A hollow shaft is wanted that joins a bevel wheel to a spur gear in a robot's wrist, while a second shaft, 15.9 mm thick and 15 mm under its seal, turns inside it at another speed. Along the axis from the bevel gears' apex, the wheel sits at 20 to 33 mm, ball bearings of 25 x 42 x 9 mm at 33 to 42 and 81 to 90 mm, and the spur gear at 91 to 106 mm; all have 25 mm bores, and both gears are keyed. The bearings' outer rings are held against shoulders. At the outer end a lip seal, 15 x 21 x 4 mm, must close the gap to the inner shaft, and the next gear begins at 110 mm. Torque peaks at 11 Nm, at 3,300 rpm in oil. Quantity: 600 a year.

Everything on this sleeve has the same bore, so its outside is one plain cylinder of 25.01 mm, from 17 to 109 mm. Gears and bearings can go on from either end. Retaining rings in grooves at 18.7 and 106 mm hold the row together, and a 1 mm shim fills the space between the outer bearing and the spur gear.

The bore is 17 mm, which clears the inner shaft by about 0.6 mm. Its last 4 mm open to 21 mm for the lip seal.

Two keyways, 6 mm wide, 10 mm long and 2 mm deep, leave 2 mm of wall. The key's load is 11 / 0.0125 = 880 N on 4 x 2 mm of straight flank, or 110 N/mm². Tempered 42CrMo4 bears that while reversing. The thinnest place is 1.45 mm, where the outer ring's groove lies over the seal's seat; it carries no torque. The sleeve is turned, then its keyways are milled. Last, its outside is ground to k5, 25.002 to 25.011 mm, as turning alone doesn't reliably hold 9 µm.

The model, in build123d:

```python
"""Gear sleeve."""

import math
from collections import namedtuple
from build123d import *

LEAD_IN = 0.5
TIGHT = 0.01  # interference of a k5 bearing seat


def polar(r, angle):
    return r * math.cos(math.radians(angle)), r * math.sin(math.radians(angle))


def across_x(x, way=1, y=0, z=0):
    return Plane((x, y, z), (0, 1, 0), (way, 0, 0))


TRACK_CORNER = 5.5


def wrap(circles, inset=0):
    """The face inside a band laid anticlockwise round circles (x, y, r); a negative radius is a hollow."""
    circles = [(Vector(x, y), r - inset) for x, y, r in circles]
    normals = [math.degrees(math.atan2((b - a).Y, (b - a).X) - math.acos((r - s) / (b - a).length))
               for (a, r), (b, s) in zip(circles, circles[1:] + circles[:1])]
    edges = []
    for k, (centre, r) in enumerate(circles):
        arrive, leave = normals[k - 1], normals[k]
        turn = (leave - arrive) % 360 if r > 0 else -((arrive - leave) % 360)
        after, s = circles[(k + 1) % len(circles)]
        edges.append(Edge.make_three_point_arc(*(centre + polar(r, arrive + turn * t) for t in (0, 0.5, 1))))
        edges.append(Edge.make_line(centre + polar(r, leave), after + polar(s, leave)))
    return Face(Wire(edges))


def sector(r, middle, half, width, corner=TRACK_CORNER):
    """The circles round a square-ended bar that is bent about the origin."""
    outer, inner = r + width / 2, r - width / 2
    centres = [math.hypot(outer - corner, corner), math.hypot(inner + corner, corner)]
    end = lambda way: [(*polar(at, middle + way * (half - math.degrees(math.asin(corner / at)))), corner) for at in centres[::way]]
    return [(0, 0, outer), *end(1), (0, 0, -inner), *end(-1)]


def prism(circles, z0, z1, plane=Plane.XY, draft=0):
    with BuildPart(mode=Mode.PRIVATE) as body:
        extrude(wrap(circles), z1 - z0, dir=(0, 0, 1), taper=draft)
    return plane.offset(z0).location * body.part


def spun(points, plane=Plane.XY):
    """A body of revolution about the plane's normal, from corners (r, z) or (r, z, radius)."""
    with BuildPart(mode=Mode.PRIVATE) as body:
        with BuildSketch(Plane.XZ) as half:
            Polygon(*[p[:2] for p in points], align=None)
            for r, z, radius in (p for p in points if len(p) == 3):
                fillet(half.vertices().sort_by_distance((r, z))[0], radius)
        revolve(axis=Axis.Z)
    return plane.location * body.part


def rod(d, z0, z1, plane=Plane.XY, bore=0, draft=0):
    return spun([(bore / 2, z0), (d / 2, z0), (d / 2 - abs(z1 - z0) * math.tan(math.radians(draft)), z1), (bore / 2, z1)], plane)


def block(x0, x1, y0, y1, z0, z1, edge=0):
    box = Solid.make_box(x1 - x0, y1 - y0, z1 - z0, Plane((x0, y0, z0)))
    return box.chamfer(edge, None, box.edges()) if edge else box


Cut = namedtuple("Cut", "kind plane spots d depth above cored pitch", defaults=[0])


def slotted(plane, start, end, width, depth):
    return Cut("slot", plane, [start, end], width, depth, 0, 0)


def pilot_drill(cut):
    """Diameter and full depth of the drill that opens a hole."""
    if cut.kind == "tap":
        return round(cut.d - cut.pitch, 1), cut.depth + 2 * cut.pitch
    if cut.kind == "ream":
        return round(cut.d - (0.2 if cut.d <= 13 else 0.5), 1), cut.depth + cut.cored
    return cut.d, cut.depth


def cutters(cut):
    """What a feature takes away."""
    r, top = cut.d / 2, cut.above
    if cut.kind == "skim":
        (x0, y0), (x1, y1) = cut.spots
        return [cut.plane.location * block(x0, x1, y0, y1, 0, top)]
    if cut.kind == "spigot":
        return [rod(cut.d, 0, top, cut.plane, cut.cored)]
    if cut.kind == "back":
        return [rod(cut.d, -cut.depth - top, -cut.depth, cut.plane, cut.cored)]
    if cut.kind in ("groove", "trench"):
        return [rod(cut.d, -cut.depth, top - cut.depth, cut.plane, cut.cored * (cut.kind == "trench"))]
    if cut.kind == "slot":
        return [prism([(*end, r) for end in cut.spots], -cut.depth, 0, cut.plane)]
    if cut.kind == "track":
        return [prism(sector(*cut.spots, cut.d), -cut.depth, 0, cut.plane)]
    side = [(r + LEAD_IN, 0), (r, -LEAD_IN), (r, -cut.depth)] if cut.kind == "seat" else [(r, top), (r, -cut.depth)]
    floor = -cut.depth
    if cut.kind in ("drill", "ream", "tap"):
        d, depth = pilot_drill(cut)
        side += [(d / 2, -cut.depth), (d / 2, -depth)] * (cut.kind != "drill")
        floor = -depth - d / 2 / math.tan(math.radians(59))
    tool = spun([(0, top), *dict.fromkeys(side), (0, floor)])
    return [cut.plane.location * Pos(*spot) * tool for spot in cut.spots]


def machine(*cuts):
    """Takes the features off the part that is being built."""
    holes = ("drill", "ream", "tap")
    for stage in ([c for c in cuts if c.kind not in holes], [c for c in cuts if c.kind in holes]):
        if stage:
            add([tool for cut in stage for tool in cutters(cut)], mode=Mode.SUBTRACT)


Turned = namedtuple("Turned", "start outside inside edge", defaults=((), LEAD_IN))


def contour(piece, inside=False):
    """The corners (r, z) of a turned piece's outside or bore, with every proud edge chamfered."""
    steps = (piece.inside or [(0, piece.outside[-1][1])]) if inside else piece.outside
    way, z, points = -1 if inside else 1, piece.start, []
    for k, (d, end) in enumerate(steps):
        proud = [d > 0 and (not 0 <= j < len(steps) or way * (d - steps[j][0]) > 2 * piece.edge) for j in (k - 1, k + 1)]
        r, c = d / 2, piece.edge
        ramp = k > 0 and abs(d - steps[k - 1][0]) < 0.1 < c
        points += [(r - way * c, z), (r, z + c)] if proud[0] else [(r, z + ramp)]
        points += [(r, end - c), (r - way * c, end)] if proud[1] else [(r, end)]
        z = end
    return points


KEY = {12: (4, 4, 2.5), 15: (5, 5, 3), 19: (6, 6, 3.5), 25: (6, 4, 2), 30: (6, 4, 2), 32: (10, 8, 5), 35: (6, 4, 2), 50: (6, 4, 2)}
RING = {15: (14.3, 1, 20), 25: (23.9, 1.2, 31), 35: (33, 1.5, 42), 50: (47, 2, 57)}


def key_seat(d, middle, length):
    width, _, depth = KEY[d]
    return slotted(across_x(d / 2 + 0.5, z=middle), (0, (width - length) / 2), (0, (length - width) / 2), width, depth + 0.5)


def ring_groove(d, z):
    return RING[d][0], z, z + {1: 1.1, 1.2: 1.3, 1.5: 1.5, 2: 2.15}[RING[d][1]]


SLEEVE = Turned(17, [(25 + TIGHT, 109)], [(17, 105), (21, 109)])
SLEEVE_KEYS, SLEEVE_GROOVES = [(25, 26.5, 10), (25, 97.5, 10)], [ring_groove(25, 18.7), ring_groove(25, 106)]
piece = SLEEVE
cuts = [key_seat(*key) for key in SLEEVE_KEYS]
grooves = SLEEVE_GROOVES
keyway = None

with BuildPart() as part:
    add(spun(contour(piece) + contour(piece, inside=True)[::-1]))
    for d, z0, z1 in grooves:
        add(rod(d + 8, z0, z1, bore=d), mode=Mode.SUBTRACT)
    if keyway:
        add(block(0, keyway[1], -keyway[0] / 2, keyway[0] / 2, piece.start, piece.outside[-1][1]), mode=Mode.SUBTRACT)
    machine(*cuts)

result = part.part
```
